The turret turns on a robot's base and carries its shoulder. Sizes in mm; heights are from the swing reducer's mounting face, the rest from the swing axis, looking forward.
- Below: the reducer's case, 300 spigot, twenty M12 threads on 332. Gears fill the middle up to 50, round a 70 cable sleeve.
- Swing motor, upright: flange face 228 up, shaft 39.6 behind and 71.5 left; 114.3 spigot, four M12 on 200.
- Shoulder axis: 145 forward, 318 up. Its motor, with the same flange, comes from the left onto a face 35 right. Its reducer, with a 284 spigot and sixteen M12 on 304, sits on a face 122 right.
- Cables rise through the sleeve and leave to the right and to both motors.
- Stops: two shoulder buffers on M8 studs, back to back on faces 48 and 74 forward, 151 right and 114 up; for the swing, a 26 dog pressed in from below, 19 forward and 212 left.
- Three M16 eye bolts for lifting, and an 8 pin to set the zero of each axis.
- Peak torques: shoulder 7,800 N m, swing 4,900.
- IP54, grease-tight round the gears. 1,200 a year.

The shoulder's 7,800 N m comes in at a wall to one side and has to reach a ring below. Ductile iron bears that, and a cored sand casting makes wall, neck and gear room in one piece.

A plate 460 across and 36 thick sits on the reducer. Ten of its twenty threads are used. Swing torque pulls at 4,900 / 0.166 = 30 kN, and ten M12 at about 40 kN hold 60 by friction. Tilt adds 4 x 7,800 / (10 x 0.332) = 9.4 kN to the worst screw. Two screws stand in wells, because the buttress and the motor's pedestal rise over them.

A hollow drum lets the cables spread above the gears, and a cast tube keeps them off the motor's pinion shaft. The neck beside the hollow buttress is solid, so that it feeds the thick shoulder wall as it freezes. Both shoulder spigots are cut on one axis, from opposite sides.

The model, in CadQuery:

```python
"""Turret, as it stands in the robot: x runs backward, y to the right and z up from the floor, so the swing reducer's mounting face lies at z = 222.
J1 is the swing axis, J2 the shoulder and J3 the elbow."""

import math
import cadquery as cq

CENTRE = (0, 0)


def polar(radius, angle, about=CENTRE):
    return (about[0] + radius * math.cos(math.radians(angle)), about[1] + radius * math.sin(math.radians(angle)))


def circle_of(count, across, first=0, about=CENTRE):
    return [polar(across / 2, first + 360 * k / count, about) for k in range(count)]


J2_AT = (-145, 540)
STOCK = 3  # on cast faces that are machined
DRAFT = 1.5
LEAD_IN = 0.5
RING_LEAD_IN = (2, 30)  # deep, degrees: opens wider than the O-ring that enters it
H7 = 0.02  # added to the seats of spigots and of bearing rings that slide: the middle of H7
ZERO_PIN = 8  # J1 to J3 are mastered by a pin through two reamed holes, which line up in the pose as drawn
PITCH = {3: 0.5, 4: 0.7, 5: 0.8, 6: 1, 8: 1.25, 10: 1.5, 12: 1.75, 16: 2}
TAP_DRILL = {3: 2.5, 4: 3.3, 5: 4.2, 6: 5, 8: 6.8, 10: 8.5, 12: 10.2, 16: 14}
CLEAR = {12: 13.5}
MOTOR_BOLTS, MOTOR_SPIGOT = 200, 114.3
J1_RING, J1_PILOT = circle_of(20, 332, 17), 300
J2_RING, J2_PILOT, J2_ACROSS = circle_of(16, 304, 11.25), 284, 325
GEAR_MODULE = 1.5
J1_PINION, J1_WHEEL = 23, 86  # teeth

TURRET_SEAT, TURRET_TOP, TURRET_RADIUS = 222, 258, 230
GEAR_CEILING, ROOM_FLOOR = 277, 291
DRUM_RADIUS, DRUM_TOP = 126, 415
J1_ANGLE = -61
J1_MOTOR_AT, J1_PAD = polar(GEAR_MODULE * (J1_PINION + J1_WHEEL) / 2, J1_ANGLE), 450
J1_TEETH = (258, 272)
J1_BEARING = 290
RING_SEAT = TURRET_TOP - 1.5
BUTTRESS_SCREW, JUNCTION_SCREW = J1_RING[9], J1_RING[16]  # these two stand in wells
TURRET_SCREWS = [*J1_RING[:8:2], BUTTRESS_SCREW, *J1_RING[10::2]]
WELL, WELL_MOUTH, BUTTRESS_TOP = 27, 22, 366
LEDGE, LEDGE_TOP = (180, TURRET_RADIUS + 9, 233, 305), 253
LEDGE_HOLES = [polar(196, angle) for angle in (238, 254, 270)]
SHOULDER_RADIUS = 190
J2_PAD, J2_SEAT = 35, 122
SHOULDER_BACK = J2_SEAT + STOCK - 1
EYE_AT, EYE_SEAT = (-275, 28), 590
REAR_EYES, REAR_EYE_SEAT = [polar(203, 0), polar(203, 34)], 320  # behind the centre of gravity
CAP_AT, CAP_FACE, CAP, CAP_BORE = (-45, 360), -135, 80, 54
ROUND_CAP_SCREWS = circle_of(6, 65)
JUNCTION_FACE = -195
JUNCTION = [(41, 272, 8), (190, 272, 8), (190, 402, 10), (142, 444, 10), (41, 444, 8)]
JUNCTION_ROOM = [(54, 304), (70, 291), (166, 291), (176, 304), (176, 372), (130, 428), (72, 428), (54, 412)]
JUNCTION_SCREWS = [(54, 430), (177, 394), (54, 286), (177, 286)]
CONDUIT_AT, JUNCTION_HOLE = (-166, 330), 44
TURRET_BOND, TURRET_BOND_FACE = (146, 330), -86
TURRET_EXIT, EXIT_FACE = (52, 326), 126
BUFFER_AT, BUFFER_LUG = (151, 336), (-74, -48)
J2_BUFFER, BUFFER_STUD = 40, 8
DOG_AT, DOG, DOG_SEAT = polar(213, 265), 26, 28
J1_ZERO, J2_ZERO, J2_ZERO_SCREW = (-218, 0), (9, 645), (3, 659)
J1_PLUG = (40, J1_TEETH[1])
J2_PLUGS = [polar(109, a, J2_AT) for a in (74, 112)]
FITTING = 64
FITTING_SCREWS = [(a, b) for a in (-26, 26) for b in (-26, 26)]
PLANES = {"X": "YZ", "Y": "XZ", "Z": "XY"}
WAYS = {"+X": (1, 0, 0), "-X": (-1, 0, 0), "+Y": (0, 1, 0), "-Y": (0, -1, 0), "+Z": (0, 0, 1), "-Z": (0, 0, -1)}


def point(axis, level, at=CENTRE):
    return {"X": (level, *at), "Y": (at[0], level, at[1]), "Z": (*at, level)}[axis[-1]]


def sense(side):
    return 1 if side[0] == "+" else -1


def facing(side, level, at=CENTRE):
    """The place of a piece whose own z points to that side."""
    return cq.Location(cq.Plane(origin=point(side, level, at), xDir=point(side, 0, (1, 0)), normal=WAYS[side]))


def shifted(spots, by):
    return [(a + by[0], b + by[1]) for a, b in spots]


def disc(across, *spots):
    return cq.Sketch().push(list(spots or [CENTRE])).circle(across / 2).reset()


def outline(corners):
    """A polygon; a third number rounds that corner."""
    sketch = cq.Sketch().polygon([c[:2] for c in corners + corners[:1]])
    for a, b, radius in (c for c in corners if len(c) > 2):
        sketch = sketch.reset().vertices(cq.selectors.NearestToPointSelector((a, b, 0))).fillet(radius)
    return sketch.reset()


def oblong(a0, a1, b0, b1, radius=0):
    sketch = cq.Sketch().push([((a0 + a1) / 2, (b0 + b1) / 2)]).rect(a1 - a0, b1 - b0).reset()
    return sketch.vertices().fillet(radius).reset() if radius else sketch


def square(side, radius=0, at=CENTRE):
    return oblong(at[0] - side / 2, at[0] + side / 2, at[1] - side / 2, at[1] + side / 2, radius)


def sector(inner, outer, start, end, about=CENTRE, radius=0):
    wedge = [about, *[polar(2 * outer, start + (end - start) * k / 3, about) for k in range(4)], about]
    sketch = cq.Sketch().push([about]).circle(outer).circle(inner, mode="s").reset().polygon(wedge, mode="i").reset()
    return sketch.vertices().fillet(radius).reset() if radius else sketch


def pad(axis, start, end, sketch, rounded=(0, 0), draft=0):
    """Extrudes a sketch from one level to another; its edges there may be rounded."""
    length = start - end if axis == "Y" else end - start  # the normal of XZ is -y
    feature = cq.Workplane(PLANES[axis], origin=point(axis, start)).placeSketch(sketch).extrude(length, taper=draft)
    for last, radius in zip("<>", rounded):
        if radius:
            feature = feature.faces(last + axis).edges().fillet(radius)
    return feature


def revolved(section, axis="Z", at=CENTRE):
    """Revolves (radius, level) corners about an axis."""
    section_plane = {"Y": "ZY", "Z": "XZ"}[axis]
    return cq.Workplane(section_plane, origin=point(axis, 0, at)).placeSketch(outline(section)).revolve(360, (0, 0, 0), (0, 1, 0))


class Cut:
    def __init__(self, kind, side, top, floor, size, spots, lead=(LEAD_IN, 45)):
        self.kind, self.side, self.top, self.floor = kind, side, top, floor
        self.size, self.spots, self.lead = size, spots, lead


def spot_faced(side, level, size, *spots):
    return Cut("pocket", side, level + sense(side) * (STOCK + 1), level, size, list(spots or [CENTRE]))


def pocket(side, top, floor, size, at=CENTRE):
    return Cut("pocket", side, top, floor, size, [at])


def seat(side, top, floor, across, at=CENTRE):
    return Cut("seat", side, top, floor, across, [at])


def spigot_seat(side, top, floor, across, at=CENTRE):
    return seat(side, top, floor, across + H7, at)


def ring_seat(side, top, floor, across, at=CENTRE):
    return Cut("seat", side, top, floor, across + H7, [at], RING_LEAD_IN)


def drilled(side, top, floor, across, spots):
    return Cut("drill", side, top, floor, across, spots)


def back_faced(side, top, floor, across, spots):
    """Seats that no spindle reaches from their own side: they are cut through their holes."""
    return Cut("back", side, top, floor, across, spots)


def reamed(side, top, floor, across, spots):
    return Cut("ream", side, top, floor, across, spots)


def tapped(side, top, depth, thread, spots):
    return Cut("tap", side, top, top - sense(side) * depth, thread, spots)


def drill_point(across):
    """Carbide drills have a point of 140 degrees; the large ones are of HSS, with 118."""
    return across / 2 * math.tan(math.radians(20 if across <= 20 else 31))


def cutter(cut):
    """The room that a feature takes out, about its first level."""
    depth, size = abs(cut.top - cut.floor), cut.size
    if isinstance(size, tuple):
        wide, high, radius = size
        return pad("Z", 0, -depth, oblong(-wide / 2, wide / 2, -high / 2, high / 2, radius))
    r = size / 2
    wall = [(r, 0), (r, -depth), (0, -depth)]
    if cut.kind == "seat":
        wall = [(r + cut.lead[0] * math.tan(math.radians(cut.lead[1])), 0), (r, -cut.lead[0]), *wall[1:]]
    elif cut.kind == "drill":
        wall[-1] = (0, -depth - drill_point(size))
    elif cut.kind == "ream":
        wall[1:] = [(r, -depth - 1), (0, -depth - 1 - drill_point(size))]
    elif cut.kind == "tap":
        pilot, deep = TAP_DRILL[size], depth + 3 * PITCH[size]
        wall[-1:] = [(pilot / 2, -depth), (pilot / 2, -deep), (0, -deep - drill_point(pilot))]
    return revolved([(0, 0), *wall])


def machine(piece, cuts):
    shape = piece.val()
    for side in dict.fromkeys(cut.side for cut in cuts):
        for holes in (False, True):
            tools = []
            for cut in cuts:
                if cut.side == side and (cut.kind in ("tap", "drill", "ream")) == holes:
                    tool = cutter(cut).val()
                    tools += [tool.moved(facing(side, cut.top, spot)) for spot in cut.spots]
            if tools:
                shape = shape.cut(*tools).clean()
    return cq.Workplane(obj=shape)


def motor_holes(at):
    return circle_of(4, MOTOR_BOLTS, 45, at)


def turret_body():
    far = J2_SEAT + STOCK
    body = (
        pad("Z", TURRET_SEAT - STOCK, TURRET_TOP, disc(2 * TURRET_RADIUS), rounded=(0, 4))
        .cut(pad("Z", TURRET_SEAT - STOCK, TURRET_TOP, outline([polar(240, 209), (*polar(219, 216), 8), (*polar(219, 232), 4), polar(244, 233)])))
        .cut(pad("Z", LEDGE_TOP, TURRET_TOP, sector(LEDGE[0], LEDGE[1] + 20, LEDGE[2] - 2, LEDGE[3], radius=6)))
        .union(pad("Z", TURRET_SEAT + 6, LEDGE_TOP, sector(*LEDGE, radius=6), rounded=(2, 2)))
        .union(revolved([(0, 250), (DRUM_RADIUS + 4, 250), (DRUM_RADIUS - 2, 290), (DRUM_RADIUS - 4, DRUM_TOP, 30), (0, DRUM_TOP)]))
    )
    # shoulder wall with its neck, buttress, rib, top lug and eye boss
    body = (
        body.union(revolved([(0, J2_PAD - STOCK), (118, J2_PAD - STOCK, 4), (122, 50, 5), (150, 52, 30), (SHOULDER_RADIUS, 70, 10), (SHOULDER_RADIUS, far, 3), (0, far)], "Y", J2_AT))
        .union(pad("Y", 56, SHOULDER_BACK, outline([(-197, 250), (-197, 325, 50), (-270, 410), (-100, 480), (30, 500), (40, 420, 40), (90, 380, 30), (90, 250)]), rounded=(8, 0)))
        .union(pad("Z", 250, BUTTRESS_TOP, outline([(-196, 70), (-196, -14, 14), (-150, -27, 20), (-90, -42), (-90, 70)]), rounded=(0, 10)))
        .union(pad("Y", 28, 70, sector(134, 152, 178, 258, J2_AT), rounded=(6, 0)))
        .union(pad("Y", 62, far - 2, oblong(-181, -125, 700, 760, 4), rounded=(3, 0)))
        .union(pad("Y", 47, 75, sector(141, 178, 47, 81, J2_AT, 6), rounded=(2, 0)))
        .union(pad("Y", 66, far - 2, sector(180, 208, 30, 42, J2_AT, 3)))
        .union(pad("Z", 537, EYE_SEAT + 2, outline([(-322, 80), (-300, 3, 18), (-243, 3, 8), (-243, 80)]), rounded=(3, 4)))
    )
    # pedestal of the J1 motor, junction box and round cap
    body = (
        body.union(pad("Z", 250, J1_PAD - 10, oblong(-28, 127, -134, 12, 22)))
        .union(pad("Z", J1_PAD - 24, J1_PAD + STOCK, oblong(-46, 128, -157, 14, 16), rounded=(5, 0)))
        .union(pad("Y", JUNCTION_FACE - STOCK, -66, outline(JUNCTION), rounded=(0, 8)))
        .union(pad("Z", 250, 280, outline([(42, -100), (42, -186), (126, -186), (188, -122), (188, -70), (100, -70)])))
        .union(pad("Y", CAP_FACE - STOCK, -80, disc(CAP + 6, CAP_AT)))
        .union(pad("Z", 650, 664, disc(18, (-138, 43))))
    )
    for at in REAR_EYES:
        body = body.union(pad("Z", TURRET_TOP - 2, REAR_EYE_SEAT + STOCK, disc(42, at), draft=DRAFT))
    return (
        body.union(pad("Y", 100, EXIT_FACE + STOCK, square(FITTING + 4, 8, TURRET_EXIT)))
        .union(pad("Y", 110, BUFFER_AT[0] + J2_BUFFER / 2 + 1, oblong(*BUFFER_LUG, 250, BUFFER_AT[1] + J2_BUFFER / 2 + 2, 3)))
    )


def turret_room():
    room = (
        revolved([(0, 190), (147, 190), (147, 231), (133, 231), (133, 246), (107, 246), (107, GEAR_CEILING - STOCK), (35, GEAR_CEILING - STOCK), (35, ROOM_FLOOR),
                  (110, ROOM_FLOOR, 8), (110, DRUM_TOP - 13, 20), (0, DRUM_TOP - 13)])
        .union(pad("Z", ROOM_FLOOR, J1_PAD - 24, oblong(-15, 114, -121, 0, 14)))
        .union(pad("Y", JUNCTION_FACE - 30, -78, outline([(*corner, 8) for corner in JUNCTION_ROOM])))
    )
    # a tube keeps the cables off the J1 pinion's shaft
    room = (
        room.cut(pad("Z", 280, J1_PAD - 20, disc(78, J1_MOTOR_AT)))
        .union(revolved([(0, GEAR_CEILING - 10), (28, GEAR_CEILING - 10), (28, J1_BEARING + 8), (33, J1_BEARING + 20), (33, J1_PAD + 30), (0, J1_PAD + 30)], "Z", J1_MOTOR_AT))
        .cut(pad("Y", TURRET_BOND_FACE, -70, disc(20, TURRET_BOND)))
        .union(pad("Y", CAP_FACE - 30, -60, disc(CAP_BORE - 6, CAP_AT)))
        .union(pad("X", 30, 70, disc(JUNCTION_HOLE, CONDUIT_AT)))
        .union(pad("Y", 60, 160, disc(40, TURRET_EXIT)))
        .union(revolved([(0, 5), (29, 5), (29, 56), (76, 56, 8), (82, 70, 4), (129, 70, 8), (129, 113), (139, 113), (139, 155), (0, 155)], "Y", J2_AT))
    )
    # the buttress is hollow, and opens into the drum; the neck beside it is solid, and feeds the shoulder wall as it freezes
    hollow = outline([(-181, 58, 6), (-181, -3, 6), (-148, -13, 10), (-60, -35), (-60, 58)])
    return (
        room.union(pad("Z", ROOM_FLOOR, 350, hollow))
        .union(pad("Z", 264, ROOM_FLOOR + 4, hollow.copy().circle(DRUM_RADIUS + 2, mode="s")))
        .union(pad("Z", RING_SEAT + STOCK, ROOM_FLOOR + 4, disc(WELL, BUTTRESS_SCREW, JUNCTION_SCREW)))
    )


TURRET_CUTS = [
    spot_faced("-Z", TURRET_SEAT, 2 * TURRET_RADIUS + 4),
    ring_seat("-Z", TURRET_SEAT, TURRET_SEAT + 11, J1_PILOT),
    pocket("-Z", TURRET_SEAT + 11, 245, 272),
    pocket("-Z", 245, 249, 272),
    pocket("-Z", 249, GEAR_CEILING - 4, 220),
    pocket("-Z", GEAR_CEILING - 4, GEAR_CEILING, 220),
    seat("-Z", GEAR_CEILING, GEAR_CEILING + 8, 85),
    pocket("-Z", GEAR_CEILING + 8, ROOM_FLOOR + 1, 76),
    pocket("-Z", 249, GEAR_CEILING, 66, J1_MOTOR_AT),
    spigot_seat("-Z", GEAR_CEILING, J1_BEARING + 17, 62, J1_MOTOR_AT),
    spigot_seat("-Z", TURRET_SEAT, TURRET_SEAT + DOG_SEAT, DOG, DOG_AT),
    reamed("-Z", TURRET_SEAT, TURRET_TOP + 1, ZERO_PIN, [J1_ZERO]),
    spot_faced("+Z", J1_PAD, (182, 176, 14), J1_MOTOR_AT),
    spigot_seat("+Z", J1_PAD, J1_PAD - 5, MOTOR_SPIGOT, J1_MOTOR_AT),
    tapped("+Z", J1_PAD, 20, 12, motor_holes(J1_MOTOR_AT)),
    drilled("-Z", TURRET_SEAT, TURRET_TOP + 1, CLEAR[12], TURRET_SCREWS),
    drilled("+Z", BUTTRESS_TOP, 349, WELL_MOUTH, [BUTTRESS_SCREW]),
    drilled("+Z", J1_PAD, J1_PAD - 25, CLEAR[12], [JUNCTION_SCREW]),
    drilled("+Y", SHOULDER_BACK, SHOULDER_BACK - 26, TAP_DRILL[10], [J1_PLUG]),
    tapped("+Y", SHOULDER_BACK, 14, 10, [J1_PLUG]),
    pocket("+Z", EYE_SEAT + 3, EYE_SEAT, 38, EYE_AT),
    tapped("+Z", EYE_SEAT, 31, 16, [EYE_AT]),
    back_faced("+Z", RING_SEAT + 4, RING_SEAT, 20, TURRET_SCREWS),
    spot_faced("+Z", REAR_EYE_SEAT, 44, *REAR_EYES),
    tapped("+Z", REAR_EYE_SEAT, 31, 16, REAR_EYES),
    tapped("+Z", 664, 12, 8, [(-138, 43)]),
    tapped("-Y", -157, 12, 8, [(13, J1_PAD - 11)]),
    reamed("-Y", 66, J2_SEAT + STOCK, ZERO_PIN, [J2_ZERO]),
    tapped("-Y", 66, 14, 8, [J2_ZERO_SCREW]),
    tapped("+Z", LEDGE_TOP, 12, 8, LEDGE_HOLES[::2]),
    tapped("+Z", LEDGE_TOP, 8, 4, LEDGE_HOLES[1:2]),
    spot_faced("-Y", J2_PAD, (186, 186, 40), J2_AT),
    spigot_seat("-Y", J2_PAD, J2_PAD + 5, MOTOR_SPIGOT, J2_AT),
    seat("-Y", J2_PAD + 5, J2_PAD + 15, 68, J2_AT),
    tapped("-Y", J2_PAD, 20, 12, motor_holes(J2_AT)),
    drilled("-Y", J2_PAD - STOCK, 71, TAP_DRILL[10], J2_PLUGS),
    tapped("-Y", J2_PAD - STOCK, 13, 10, J2_PLUGS),
    tapped("-Y", J2_PAD - STOCK, 10, 6, [polar(104, 102, J2_AT)]),
    spot_faced("-Y", JUNCTION_FACE, (172, 184, 10), (116, 358)),
    tapped("-Y", JUNCTION_FACE, 15, 8, JUNCTION_SCREWS),
    tapped("-Y", TURRET_BOND_FACE, 10, 6, [TURRET_BOND]),
    spot_faced("-Y", CAP_FACE, CAP + 10, CAP_AT),
    seat("-Y", CAP_FACE, CAP_FACE + 10, CAP_BORE, CAP_AT),
    tapped("-Y", CAP_FACE, 7, 3, shifted(ROUND_CAP_SCREWS, CAP_AT)),
    spot_faced("+Y", J2_SEAT, J2_ACROSS + 5, J2_AT),
    ring_seat("+Y", J2_SEAT, J2_SEAT - 11, J2_PILOT, J2_AT),
    tapped("+Y", J2_SEAT, 23, 12, shifted(J2_RING, J2_AT)),
    spot_faced("+Y", EXIT_FACE, (FITTING + 10, FITTING + 10, 10.5), TURRET_EXIT),
    tapped("+Y", EXIT_FACE, 9.5, 5, shifted(FITTING_SCREWS, TURRET_EXIT)),
    tapped("+X", BUFFER_LUG[1], 29, BUFFER_STUD, [BUFFER_AT]),
]

result = machine(turret_body().cut(turret_room()), TURRET_CUTS)
```
